- Joins the left beam of a counter-top kebab robot's frame to the right-hand rail, and carries part of the spit's load.
- Datum: the tube's left end and the frame's underside.
- The gap between beam and rail is 599.6 mm. The rail is 31.75 mm square, and top and bottom must be flush with it.
- A levelling foot stands under the tube 570.6 mm from the left end, screwed into a 12.7 mm thick pad that is welded to the underside. Its M12 stud can rise 18 mm above the underside.
- Worst load: 620 N down, 313 mm from the left end. Treat the beam and the foot as simple supports.
- Sag under the spit: at most 0.5 mm.
- Wet wiping and hot fat.
- 300 a year.

The flush faces call for 31.75 mm square tube, so the wall is what I can choose. With 3 mm, the section modulus is about 2,840 mm³. The moment under the load is 620 × 313 × 258 / 571 = 88 N·m, which gives 31 MPa. The sag is about 0.27 mm, a little over half of what is allowed.

304 stands the washing and welds to the rest of the frame. The tube is sawn square to 599.6 mm and needs no coping. Its side walls butt against flat faces. Its bottom wall meets the rounded corners of beam and rail, 6 and 4 mm in radius, and its top wall meets that of the rail; the weld has to fill the grooves there.

The only other feature is a 13 mm hole, 29 mm from the right end. It goes through the bottom wall alone and lets the M12 stud rise inside the tube. The top wall stays whole. The hole sits at the foot, where the bending moment is small.

CAD program (FreeCAD, mm):

```python
"""Cross tube. Its left end lies at x = -312.6 and its underside at z = 60; y = 0 is the middle of its width."""

import FreeCAD as App
import Part
from FreeCAD import Vector

PANEL = 1.9
P13 = 12.7
TUBE, TUBE_WALL = 31.75, 3
BEAM_W = 25.4
BLOCK_H = 30
SEAT_DEPTH = 0.8
COL_X1 = -378
SPINE_X1 = COL_X1 - PANEL
FOOT_X1 = SPINE_X1 + P13
FRAME_Z0 = 60
APPROACH_SEAT_X = FOOT_X1 + BLOCK_H
BEAM_X0 = APPROACH_SEAT_X - SEAT_DEPTH
BEAM_X1 = BEAM_X0 + BEAM_W
SIDE_X0 = 287
CROSS_Y, FRONT_CROSS_Y = (93, 420), -61
FEET = [(258, CROSS_Y[0]), (258, CROSS_Y[1]), (BEAM_X0 + BEAM_W / 2, -152), (BEAM_X0 + BEAM_W / 2, CROSS_Y[1]), (150, FRONT_CROSS_Y)]


def rounded_bar(start, w, h, r, length):
    bar = Part.makeBox(length, w, h, start - Vector(0, w / 2, h / 2))
    long_edges = [e for e in bar.Edges if abs(e.BoundBox.XLength - length) < 0.01]
    return bar.makeFillet(r, long_edges)


def box_tube(start, w, h, wall, length):
    outer = rounded_bar(start, w, h, wall + 1, length)
    inner = rounded_bar(start, w - 2 * wall, h - 2 * wall, 1, length)
    return outer.cut(inner)


tube = box_tube(Vector(BEAM_X1, 0, FRAME_Z0 + TUBE / 2), TUBE, TUBE, TUBE_WALL, SIDE_X0 - BEAM_X1)
hole = Part.makeCylinder(13 / 2, 5, Vector(FEET[0][0], 0, FRAME_Z0))

result = tube.cut(hole)
Part.show(result)
```
